The body encloses a wound stator, carries its heat outward and seals it. Measure forward from the rear face.

- Stator frame: aluminium tube, 55.5 mm outside, 0 to 73.5 mm; it takes the clamping load. A notch in its top, 22 mm wide and 12.5 mm long from the rear, lets the plug in. A 53 mm lip reaches 2 mm further back, into the brake case. The core fills 17.5 to 67.5 mm, coil ends reach 74 mm.
- Bore: 24.7 mm, flush with the core; the rotor is 24 mm.
- Motor flange: face at 73.5 mm, with a 52 mm recess 3 mm deep that centres the body. Seal there with an O-ring, 39.5 × 1.5 mm.
- Four M3 through screws at ±15.4, ±25.7 mm.
- Four M5 screw heads, 8.5 mm across, at ±24.75, ±24.75 mm: leave key access.
- Brake case behind: 60 mm square.
- Power plug: slides in from the rear, 8.1 mm deep. Its foot is 18.6 mm wide up to 27.8 mm above the axis, its neck 15.6 mm.
- Three pins, 19.5 mm above the axis, end at 3 mm.

Windings reach 150 °C. 3,000 a year.

The body must fill round fine wire, stay stable near 150 °C and hold its size. I mould it in bakelite, a low-shrink filled thermoset, directly round the stator in its frame.

The outside is 60 mm square at the rear, with 0.5° of draft toward the flange. Its corners are drawn in along the whole length, so the M5 heads and their key have room. On the flat sides the skin over the frame is 2.25 mm at the rear and about 1.6 mm in front.

A 51.9 mm nose, 2.9 mm long, centres the body in the flange. Moulding alone won't put it true to the rotor's bore, so it is turned from there. Its face has a 2 mm wide O-ring groove, which gives 20% squeeze.

At the rear a T-slot 8.3 mm deep, 19 mm wide below and 16 mm at the neck, takes the plug and leaves the pins bare. The 3.4 mm screw holes are long, so they are drilled from both ends.

The model, in CadQuery:

```python
"""Motor body, about Z, with +Z toward the flange and +Y up. Its rear face, the brief's datum, lies at z = -134.

stock is the layer left for turning round the nose that centres it in the flange; at 0 the body is finished.
"""

import math
import cadquery as cq

CLEAR = {2.5: 2.9, 3: 3.4, 4: 4.3, 5: 5.8}
LEAD_IN = 0.5  # chamfer on bores, spigots and shaft ends
CORD, ORING_GROOVE_W, ORING_GROOVE_H = 1.5, 2, 1.2
SPIGOT_ORING_BORE = 39.5
FRAME_W = 60
MOTOR_FLANGE_BACK = -60.5
RECESS_D = 52
RECESS_Z = -57.5
TOP_HALF_W, SIDE_HALF_H, RELIEF_CORNER = 19.7, 17, (20.3, 20.7)
SECTION_EDGE, SECTION_FILLET = 1, 3
BODY_BACK, BODY_DRAFT = -134, 0.5
BODY_PLAY, POTTING_COVER = 0.1, 1.5
TIE_AT = (15.4, 25.7)
TIE_SCREW = 3
NECK_W = 16
TEE_W = 19
TEE_TOP = 28
SLOTS, SHEET_T, SHEETS = 12, 0.5, 100
CORE_D, CORE_BORE, CORE_FRONT = 53, 24.7, -66.5
CORE_L = SHEETS * SHEET_T
CORE_BACK = CORE_FRONT - CORE_L
SLOT_MOUTH = 2
SLOT_INNER_R = 13.5
JOINT_ANGLES = [(k + 0.5) * 360 / SLOTS for k in range(SLOTS)]
INSULATOR_H = 6.5
COIL_BOARD_D = 50
COIL_BOARD_T = 1.2
TERMINAL_D = 1.2
TERMINAL_L = 8
TERMINAL_Y = 19.5
POTTING_FRONT = CORE_FRONT + INSULATOR_H
COIL_BOARD_FRONT = CORE_BACK - INSULATOR_H
POTTING_BACK = COIL_BOARD_FRONT - COIL_BOARD_T
COVER_BACK = POTTING_BACK - POTTING_COVER
SHELL_D, SHELL_SHRINK, SHELL_SHOULDER_D, SHELL_RING_BORE = 55.5, 0.08, 50.5, 37  # the shrink fit holds to 150 C
SHELL_NOTCH_W, SHELL_NOTCH_Z = 22, -121.5
KEY_HOLE_D, KEY_HOLE_Z = 3.5, -63.5  # the resin flows through these
LEAD_PITCH = 3.6
LEAD_X = [(k - 1.5) * LEAD_PITCH for k in range(4)]  # V, W, U, earth


def at(z):
    return cq.Workplane("XY", origin=(0, 0, z))


def turned(points):
    """A turned piece, from points (diameter, z)."""
    return cq.Workplane("XZ").polyline([(d / 2, z) for d, z in points]).close().revolve(360, (0, 0, 0), (0, 1, 0))


def four(x, y):
    return [(x, y), (-x, y), (-x, -y), (x, -y)]


TERMINALS_AT = [(x, TERMINAL_Y) for x in LEAD_X[:3]]  # V, W, U
TIE_HOLES = four(*TIE_AT)


def frame_section():
    """The motor's outer section."""
    half = FRAME_W / 2
    quarter = [(half, SIDE_HALF_H), RELIEF_CORNER, (TOP_HALF_W, half)]
    upper = quarter + [(-x, y) for x, y in reversed(quarter)]
    points = upper + [(-x, -y) for x, y in upper]
    inner = half - 5  # only the relief corners lie within this
    return (
        cq.Sketch()
        .polygon(points + points[:1])
        .vertices(cq.selectors.BoxSelector((-inner, -inner, -1), (inner, inner, 1)))
        .fillet(SECTION_FILLET)
        .reset()
        .vertices(">X or <X or >Y or <Y")
        .fillet(SECTION_EDGE)
        .reset()
    )


def frame_tube():
    """The stator frame with its notch for the power plug and its holes for the resin."""
    bore = CORE_D - SHELL_SHRINK
    tube = turned([
        (SHELL_D, BODY_BACK), (SHELL_D, MOTOR_FLANGE_BACK), (bore, MOTOR_FLANGE_BACK), (bore, CORE_BACK),
        (SHELL_SHOULDER_D, CORE_BACK), (SHELL_SHOULDER_D, COVER_BACK), (SHELL_RING_BORE, COVER_BACK), (SHELL_RING_BORE, BODY_BACK)])
    tube = tube.cut(at(BODY_BACK).box(SHELL_NOTCH_W, SHELL_D, SHELL_NOTCH_Z - BODY_BACK, centered=(True, False, False)))
    for plane in ("YZ", "XZ"):
        tube = tube.cut(cq.Workplane(plane, origin=(0, 0, KEY_HOLE_Z)).circle(KEY_HOLE_D / 2).extrude(SHELL_D, both=True))
    return tube


def wound_stator():
    """The room that frame, core, coils, board and pins take in the body's mould. The resin shuts the slot mouths; between the coils it is left undrawn"""
    core = turned([
        (CORE_BORE, POTTING_BACK), (SHELL_SHOULDER_D, POTTING_BACK), (SHELL_SHOULDER_D, CORE_BACK), (CORE_D, CORE_BACK), (CORE_D, CORE_FRONT),
        (COIL_BOARD_D, CORE_FRONT), (COIL_BOARD_D, POTTING_FRONT), (CORE_BORE, POTTING_FRONT)])
    length = POTTING_FRONT - POTTING_BACK
    corner_r = SLOT_INNER_R / math.cos(math.pi / SLOTS)
    slot_floors = [(corner_r * math.cos(math.radians(a)), corner_r * math.sin(math.radians(a))) for a in JOINT_ANGLES]
    mouths = (
        at(POTTING_BACK)
        .polarArray(CORE_BORE / 2, JOINT_ANGLES[0], 360, SLOTS)
        .rect(2 * SLOT_MOUTH, SLOT_MOUTH)
        .extrude(length)
        .intersect(at(POTTING_BACK).polyline(slot_floors).close().extrude(length))
    )
    terminals = at(COIL_BOARD_FRONT).pushPoints(TERMINALS_AT).circle(TERMINAL_D / 2).extrude(-TERMINAL_L)
    return frame_tube().union(core).cut(mouths).union(terminals)


def tee_corners(grow=0):
    """The corners of the T-slot, larger by grow all round."""
    top = FRAME_W / 2 + 1
    half = [
        (TEE_W / 2 + grow, -grow), (TEE_W / 2 + grow, TEE_TOP + grow),
        (NECK_W / 2 + grow, TEE_TOP + grow), (NECK_W / 2 + grow, top + grow)]
    return half + [(-x, y) for x, y in reversed(half)]


def body_rear_room():
    """The room in the frame's rear ring, and the T-slot in which the three terminal pins stand."""
    depth = COVER_BACK - BODY_BACK
    tee = (
        at(BODY_BACK)
        .polyline(tee_corners(depth * math.tan(math.radians(BODY_DRAFT))))
        .close()
        .workplane(offset=depth)
        .polyline(tee_corners())
        .close()
        .loft()
    )
    return tee.union(at(BODY_BACK).circle(SHELL_RING_BORE / 2).extrude(depth))


stock = 0

nose, front, gland = RECESS_D - BODY_PLAY + 2 * stock, RECESS_Z - BODY_PLAY, SPIGOT_ORING_BORE + CORD
body_length = MOTOR_FLANGE_BACK - BODY_BACK

body = at(BODY_BACK).placeSketch(frame_section()).extrude(body_length, taper=BODY_DRAFT)
body = body.union(
    at(MOTOR_FLANGE_BACK).circle(nose / 2).extrude(front - MOTOR_FLANGE_BACK).faces(">Z").edges().chamfer(LEAD_IN + stock)
)
body = body.cut(
    at(RECESS_Z - ORING_GROOVE_H)
    .circle((gland + ORING_GROOVE_W) / 2)
    .circle((gland - ORING_GROOVE_W) / 2)
    .extrude(ORING_GROOVE_H)
)
body = body.cut(at(BODY_BACK).circle(CORE_BORE / 2).extrude(-BODY_BACK))
body = body.cut(wound_stator()).cut(body_rear_room())
body = body.cut(at(BODY_BACK).pushPoints(TIE_HOLES).circle(CLEAR[TIE_SCREW] / 2).extrude(body_length))

result = body
```
